Inside an optical encoder, this body holds the bearings and reads the disc through a sensor board fixed to it. Datum: the face that meets a flat holding spring, z = 0 on the axis, z toward the boards; mm.

- Bearings: two, 12 × 21 × 5, bonded; a 2 mm wave washer (20 N) between them; the outer one ends flush at z 14
- Rotating rings: up to 14.9 across
- Spring: M3x6 screws at (±19.6, 0); elsewhere the body stays clear of it
- Sensor board: 1 thick, on z 14, square to the axis; M2x4 screws at (±9.5, 16.8); solder joints along x, 12.7 long, centred on (0, 19.8)
- Cover ring: stands on z 14 by three posts, and its skirt, bore 47.5, surrounds the body down to z 12.5; M3 screws through the posts, at radius 19.6, at 30°, 150° and 270°, reach 5.4 below z 14
- About 90 °C
- 20,000 a year

What matters most is that the sensor's face is square to the bearings. The body is die cast in A380, then that face and the bearing seat are turned in one chucking.

The seat is 21.02 mm, leaving 0.02 mm for the bond, and runs down to a lip at z 2. Two bearings and the washer fill the 12 mm exactly. The lip's 19 mm bore backs the outer ring and clears the rotating one.

Around the seat is a hub 26 mm across, with a wall of 2.5 mm. It starts at z 1, so only two feet touch the spring; a 3 mm rib ties each foot to the hub.

The face is a plate 47 mm across, inside the ring's bore. At 3 mm it is just thick enough for the M2 screws. Posts deepen it to 7 mm for the M3 screws. A 1.4 mm deep pocket keeps metal off the solder joints.

The part in OpenSCAD (millimetres):

```openscad
// Encoder housing.

$fn = 96;
eps = 0.01;

DRAFT = 1.5;
CORE_DRAFT = 2;
STOCK = 0.5;  // on faces that are machined
EDGE = 0.3;
BOND_PLAY = 0.02;  // the bearings' outer rings are bonded while a wave washer holds them apart
PITCH = [[2, 0.4], [2.5, 0.45], [3, 0.5], [4, 0.7], [5, 0.8], [6, 1]];
DRILL_POINT = 140;
SMALL_BEARING = [12, 21, 5, 0.3];
SMALL_WAVE = [20.6, 18.2, 0.3, 2];  // 2.6 high when free
SPRING_SCREW = [3, 6];
SPRING_TAP = 6.5;
HOUSING_L = 14;
HOUSING_D = 47;
HOUSING_PLATE = 3;
HOUSING_HUB_D = 26;
HOUSING_HUB_AT = 1;
HOUSING_LIP_D = 19;
FOOT_R = 19.6;
FOOT_D = 6.2;
FOOT_RIB = 3;
POST_R = 19.6;
POST_D = 5.8;
POST_L = 7;
POST_ANGLES = [30, 150, 270];
BOARD_SCREW = [3, 18];
DETECTOR_SCREW_AT = [9.5, 16.8];
DETECTOR_SCREW = [2, 4];
STRIP_AT = 19.8;
STRIP_RELIEF = [14, 3, 1.4];  // keeps the housing off the pins' solder joints

function polar(radius, angle) = radius * [cos(angle), sin(angle)];

function lean(depth, angle = DRAFT) = depth * tan(angle);

function drill_depth(size, tapped) = round(10 * (tapped + 2.5 * lookup(size, PITCH))) / 10;

FEET = [[FOOT_R, 0], [-FOOT_R, 0]];
POSTS = [for (a = POST_ANGLES) polar(POST_R, a)];
DETECTOR_SCREWS = [for (side = [-1, 1]) [side * DETECTOR_SCREW_AT[0], DETECTOR_SCREW_AT[1]]];

function unit(v) = v / norm(v);

// The arc that rounds corner p on the way from a to b.
function fillet(a, p, b, radius) =
    let (
        u = unit(a - p),
        v = unit(b - p),
        half = acos(u * v) / 2,
        centre = p + unit(u + v) * radius / sin(half),
        start = p + u * radius / tan(half) - centre,
        from = atan2(start[1], start[0]),
        sweep = -sign(cross(u, v)) * (180 - 2 * half),
        steps = ceil($fn / 8)
    )
    [for (i = [0 : steps]) centre + polar(radius, from + sweep * i / steps)];

// A round piece, through (radius, z).
module turned(points) {
    rotate_extrude() polygon(points);
}

// A rounded block that narrows from z0 to z1.
module cast_block(x0, x1, y0, y1, z0, z1, corner = 1, edge = 0.5, angle = DRAFT) {
    foot = [corner, z0];
    tip = [corner - lean(abs(z1 - z0), angle), z1];
    hull()
        for (x = [x0 + corner, x1 - corner], y = [y0 + corner, y1 - corner])
            translate([x, y, 0])
                turned(concat([[0, z0], foot], fillet(foot, tip, [0, z1], edge), [[0, z1]]));
}

// A boss or core pin, d across at z0, that narrows toward z1.
module cast_pin(d, z0, z1, angle = CORE_DRAFT) {
    turned([[0, z0], [d / 2, z0], [d / 2 - lean(abs(z1 - z0), angle), z1], [0, z1]]);
}

// A blind thread below z = 0, with its tap drill's hole.
module tapped_hole(size, tapped) {
    core = (size - lookup(size, PITCH)) / 2;
    depth = drill_depth(size, tapped);
    turned([[0, eps], [size / 2, eps], [size / 2, -tapped], [core, -tapped], [core, -depth],
            [0, -depth - lean(core, 90 - DRILL_POINT / 2)]]);
}

SMALL_SEAT_R = (SMALL_BEARING[1] + BOND_PLAY) / 2;
HOUSING_LIP = HOUSING_L - 2 * SMALL_BEARING[2] - SMALL_WAVE[3];
HOUSING_BORE = [
    [SMALL_SEAT_R + EDGE, HOUSING_L],
    [SMALL_SEAT_R, HOUSING_L - EDGE],
    [SMALL_SEAT_R, HOUSING_LIP],
    [HOUSING_LIP_D / 2, HOUSING_LIP],
    [HOUSING_LIP_D / 2, 0]
];

module strip_relief() {
    length = STRIP_RELIEF[0];
    width = STRIP_RELIEF[1];
    depth = STRIP_RELIEF[2];
    cast_block(-length / 2, length / 2, STRIP_AT - width / 2, STRIP_AT + width / 2,
               HOUSING_L + STOCK, HOUSING_L - depth, 1.2, 0.5, 3);
}

module housing_casting() {
    face = HOUSING_L + STOCK;
    plate = HOUSING_L - HOUSING_PLATE;
    seat = SMALL_SEAT_R - STOCK + 0.2;
    lip = HOUSING_LIP + STOCK;

    hub_inside = [HOUSING_LIP_D / 2 - STOCK - 0.1, HOUSING_HUB_AT];
    hub_end = [HOUSING_HUB_D / 2, HOUSING_HUB_AT];
    hub_root = [HOUSING_HUB_D / 2 + lean(plate, CORE_DRAFT), plate];
    rim = [HOUSING_D / 2 - lean(HOUSING_PLATE, 3), plate];

    turned(concat(
        [hub_inside],
        fillet(hub_inside, hub_end, hub_root, 0.5),
        fillet(hub_end, hub_root, rim, 1),
        [rim, [HOUSING_D / 2, face], [seat, face],
         [seat - lean(face - lip, CORE_DRAFT), lip], [HOUSING_LIP_D / 2 - STOCK, lip]]
    ));
    for (a = [0, 180])
        rotate([0, 0, a])
            cast_block(SMALL_SEAT_R + 0.5, FOOT_R, -FOOT_RIB / 2, FOOT_RIB / 2, plate + 1, 2 * HOUSING_HUB_AT);
    for (p = FEET)
        translate(p) cast_pin(FOOT_D + 2 * lean(plate + 1, CORE_DRAFT), plate + 1, 0);
    for (p = POSTS)
        translate(p) cast_pin(POST_D + 0.6, plate + 1, HOUSING_L - POST_L, 3);
}

difference() {
    housing_casting();
    strip_relief();
    turned(concat(
        [[0, HOUSING_L + 1], [HOUSING_D, HOUSING_L + 1], [HOUSING_D, HOUSING_L]],
        HOUSING_BORE,
        [[0, 0]]
    ));
    for (p = POSTS)
        translate(p) cylinder(d = BOARD_SCREW[0], h = HOUSING_L + STOCK);
    for (p = DETECTOR_SCREWS)
        translate(p) cylinder(d = DETECTOR_SCREW[0], h = HOUSING_L + STOCK);
    for (p = FEET)
        translate(p) rotate([180, 0, 0]) tapped_hole(SPRING_SCREW[0], SPRING_TAP);
}
```
